Each syringe pump needs two identical spacers, one on either side of the lead screw's thrust bearing, so 800 a year. They sit on a 4.99 mm journal and are clamped with the bearing's inner ring, which is 5 mm in bore and 8.5 mm outside.

Counting from the ring's two faces, the screw's shoulder, 6 mm in diameter, stands 6 mm away on one side and the pulley's hub 6 mm away on the other. The shoulder-side spacer turns inside a 9 mm hole in the housing, and the moving pusher's 8.5 mm bore slides over its end. The lock nut clamps the stack with about 1000 N, and a stall adds up to 740 N.

The narrow place is the screw's shoulder: it touches only between 5 and 6 mm diameter, 8.6 mm² in all. Clamping alone puts 116 MPa there. With the whole stall force on top it is about 200 MPa, which drawn C360 brass stands, with a yield near 300 MPa. A chamfer in the bore would eat into that thin ring of contact, so the bore's edges stay square. They only need to be free of burrs.

The outside is 8 mm. That clears the pusher's bore by 0.25 mm all round and the housing's hole by 0.5 mm, and still backs up most of the bearing's inner ring. The outer edges have 0.3 mm chamfers.

Both spacers are 6 mm long, so one piece serves on both sides and can't be mixed up. It is turned from bar, bored and parted off.

The model, in build123d:

```python
"""Collar. Its bore has no chamfer, so that all of the screw's shoulder bears."""

from build123d import *

CHAMFER = 0.5
FIXED_BEARING = (5, 8.5, 14)
COLLAR_D, COLLAR_L = 8, 6


def turned(*outline, bore_d=0):
    """A round piece about z, from its outline of (diameter, z)."""
    with BuildPart() as part:
        with BuildSketch(Plane.XZ):
            Polygon((bore_d / 2, outline[0][1]), *[(d / 2, z) for d, z in outline], (bore_d / 2, outline[-1][1]), align=None)
        revolve(axis=Axis.Z)
    return part.part


def barrel(d, z0, z1, c=CHAMFER):
    """Outline of a cylinder with both edges chamfered."""
    return [(d - 2 * c, z0), (d, z0 + c), (d, z1 - c), (d - 2 * c, z1)]


COLLAR = barrel(COLLAR_D, 0, COLLAR_L, 0.3)

result = turned(*COLLAR, bore_d=FIXED_BEARING[0])
```
